A finger link on our force-feedback glove turns on a ball bearing, and this pin holds that bearing to the housing. It also holds the angle sensor's rotor still while the sensor's body turns with the link, so it must not rotate in the housing.

Measure from the outer face of the housing's arm, going inward. The arm is 3.5 mm thick, reamed 4 mm, with a counterbore 6.4 across and 0.4 deep. An M1.6 set screw meets the pin at 1.95. The sensor's rotor lies from 3.9 to 5.85, with a 4 mm D bore, 3.5 over the flat, which is on the set screw's side. A board with a 4.6 mm hole follows from 6.0 to 6.8. There the bearing's inner ring starts: bore 3, outside 4.3, 2 wide.

On assembly the pin is pushed in to take up the link's end play. The bearing carries up to 110 N, when a finger forces its link against the extension stop. Make 200 a year.

Every diameter steps down inward, so the pin goes in from outside through arm, sensor and bearing in one push. I turn it from 303 stainless, journal first, and mill both flats in one set-up, which keeps the sensor's zero true to the housing.

The seat is 3.98 mm in the 4 mm bore, the sensor's length 3.92 with its flat 1.48 from the centre, and the journal 2.98. The shoulder at 6.8 mm bears on the inner ring and takes out the end play. For that the head must never land first, so it stands 0.2 mm clear of its counterbore. A second flat, 2 mm wide, takes the set screw's point.

The bending is worst where the D section leaves the arm. 110 N at 4.1 mm is 451 N mm, and on a section no weaker than a 3.44 mm round that is under 115 MPa, about half of the steel's yield.

The part in OpenSCAD (millimetres):

```openscad
/* Idler pin. One flat takes the set screw, the other holds the flexion sensor's rotor.
   z runs inward along the pin, and the arm's outer face is at z = -14. */

$fn = 96;
eps = 0.01;

PLAY = 0.2;
LEAD = 0.3;
SENSOR_SHAFT = 3.92;
SHAFT_FLAT = 1.48;
YOKE_W = 28;
YOKE_IN = 21;
SET_FLAT = 1.75;
SET_FLAT_W = 2;
IDLER_HEAD = 5.6;
IDLER_HEAD_H = 0.5;
IDLER_SPOT_H = 0.4;
IDLER_SEAT = 3.98;
IDLER_STEP = -10.3;
IDLER_TIP = -5.3;
JOURNAL_RUN = 2.98;
IDLER_NECK = IDLER_SPOT_H - YOKE_W / 2;
SET_SCREW_Y = (IDLER_NECK - YOKE_IN / 2) / 2;
PAD_Y = -7.2;

// A solid of revolution about z from its (radius, z) corners.
module turned(profile) {
    rotate_extrude() polygon(profile);
}

module block(x0, x1, y0, y1, z0, z1) {
    translate([x0, y0, z0]) cube([x1 - x0, y1 - y0, z1 - z0]);
}

IDLER_UNDER = IDLER_NECK - PLAY;
IDLER_END = PAD_Y;
IDLER_BACK = IDLER_UNDER - IDLER_HEAD_H;
IDLER_PROFILE = [
    [0, IDLER_BACK],
    [IDLER_HEAD / 2 - PLAY, IDLER_BACK],
    [IDLER_HEAD / 2, IDLER_BACK + PLAY],
    [IDLER_HEAD / 2, IDLER_UNDER],
    [IDLER_SEAT / 2, IDLER_UNDER],
    [IDLER_SEAT / 2, IDLER_STEP - PLAY],
    [SENSOR_SHAFT / 2, IDLER_STEP],
    [SENSOR_SHAFT / 2, IDLER_END - PLAY],
    [SENSOR_SHAFT / 2 - PLAY, IDLER_END],
    [JOURNAL_RUN / 2, IDLER_END],
    [JOURNAL_RUN / 2, IDLER_TIP - LEAD],
    [JOURNAL_RUN / 2 - LEAD, IDLER_TIP],
    [0, IDLER_TIP]
];

difference() {
    turned(IDLER_PROFILE);
    block(SET_FLAT, IDLER_HEAD, -IDLER_HEAD, IDLER_HEAD,
          SET_SCREW_Y - SET_FLAT_W / 2, SET_SCREW_Y + SET_FLAT_W / 2);
    block(SHAFT_FLAT, IDLER_HEAD, -IDLER_HEAD, IDLER_HEAD,
          IDLER_STEP, IDLER_END + eps);
}
```
